Between the two flaps of a drone, the wing's middle piece ends bluntly over the fuselage. A fixed fairing must carry the wing's section on to its trailing edge. Datum: the flaps' hinge line, y aft along the wing's chord, z up from the wing's reference plane; mm.

- The wing's middle piece ends at y -6 with a flat rear face, 21.8 high and centred at z 4. The fairing is bonded to it.
- The flaps at both sides end at y 80, 1.6 thick.
- The wing panels' roots lie at x ±169 and must not be touched.
- The fuselage's rounded back passes below. On the centreline its outside lies at about z 1 at the hinge line and falls about 1 in 20 going aft; it drops away to both sides.
- Loads: 15 N of air load, and the odd hand.
- Black, outdoors, 10 a year.

The fairing is a plain wedge except where the fuselage's back cuts into its underside. That saddle shape, ten times a year, is a job for powder printing in PA12.

The wedge runs from 21.8 mm high at the wing to 1.6 mm at y 80, in line with the flaps. It is 336 mm long, 1 mm short of each wing root. The underside is cut to the fuselage's shape with a 0.5 mm gap, so the two don't rub.

It is hollow. The front wall and the saddle are 1.2 mm thick, the sloping top and underside 1.05 to 1.15 mm, since 15 N of air load asks for little. The last 18 mm are solid, because a thin hollow edge would break in handling. Both ends are open, which lets the powder out. The flat front wall gives the glue its face.

The part in FreeCAD (millimetres):

```python
"""Centre trailing edge, drawn in its place on the aircraft: y aft from the spinner's tip, z up from the nose-to-tail line.

The brief's origin lies at y 2045, z 230, and its y axis falls 3 degrees going aft.
"""

import math
import FreeCAD as App
import Part
from FreeCAD import Vector

BOND = 0.12  # bond line between the fairing and the wing's middle piece
HULL = [  # inside the shell: y, half width, height, depth
    (100, 39, 37, 40), (140, 50, 52, 50), (280, 83, 99, 79), (450, 115, 149, 99), (700, 145, 201, 119), (1000, 162, 239, 134),
    (1400, 169, 261, 144), (1800, 165, 250, 149), (2200, 149, 213, 147), (2600, 122, 167, 135), (3000, 94, 119, 113),
    (3400, 71, 84, 93), (3800, 55, 63, 75), (4300, 43, 49, 57), (4800, 32, 33, 41), (5230, 11, 11, 12)]
FULLNESS, DRAFT = 0.58, 0.05
CENTRE_WALL = 1.5
SKIN = 0.8
WING_SKIN = 0.5
HINGE_Z = 4
SHROUD = (-22, 11.6)
SHROUD_END = -6
SHROUD_SLOPE = 0.075
FLAP_CHORD = 80
WING_AT = (0, 2045, 230)
INCIDENCE = 3
ROOT_X = 169
CENTRE = App.Placement(Vector(*WING_AT), App.Rotation(Vector(1, 0, 0), -INCIDENCE))

hull_curve = Part.BSplineCurve()
hull_curve.interpolate(Points=[Vector(*row[1:]) for row in HULL], Parameters=[float(row[0]) for row in HULL])


def station(y, out=0.0):
    """Half width, height and depth at y, so far outside the shell's inner face."""
    here, ahead, behind = (hull_curve.value(y + step) for step in (0, -0.5, 0.5))
    return [size + out * math.hypot(1, b - a) for size, a, b in zip(here, ahead, behind)]


def quarter(wide, high):
    return [(wide, 0), (wide - math.copysign(DRAFT * FULLNESS * high, wide), FULLNESS * high), (FULLNESS * wide, high), (0, high)]


def bezier(y, points):
    curve = Part.BezierCurve()
    curve.setPoles([Vector(x, y, z) for x, z in points])
    return curve.toShape()


def section(y, out):
    """The hull's upper half at y, shut by a straight line."""
    wide, high, deep = station(y, out)
    return Part.Wire([
        bezier(y, quarter(wide, high)),
        bezier(y, quarter(-wide, high)[::-1]),
        Part.LineSegment(Vector(-wide, y, 0), Vector(wide, y, 0)).toShape()])


def stations(front, rear):
    count = max(6, round((rear - front) / 90))
    return [front + (rear - front) * k / count for k in range(count + 1)]


def hull(front, rear, out=0.0):
    # solid, smooth, not closed, degree up to 8
    return Part.makeLoft([section(y, out) for y in stations(front, rear)], True, False, False, 8)


def shroud_height(y):
    return SHROUD[1] - (y - SHROUD[0]) * SHROUD_SLOPE


def body(wall, span):
    nose, tail = SHROUD_END + BOND + wall, FLAP_CHORD - 15 * wall
    high, thin = shroud_height(SHROUD_END) + WING_SKIN - wall, SKIN + 0.8 * wall
    corners = [(nose, -high), (tail, -thin), (tail, thin), (nose, high), (nose, -high)]
    profile = Part.Face(Part.makePolygon([Vector(-span, y, HINGE_Z + z) for y, z in corners]))
    return profile.extrude(Vector(2 * span, 0, 0)).transformed(CENTRE.toMatrix())


edge = body(0, ROOT_X - 1)
edge = edge.cut(body(1.2, ROOT_X).cut(hull(1640, 2180, CENTRE_WALL + 1.7)))
edge = edge.cut(hull(1640, 2180, CENTRE_WALL + 0.5))

result = edge
Part.show(result)
```
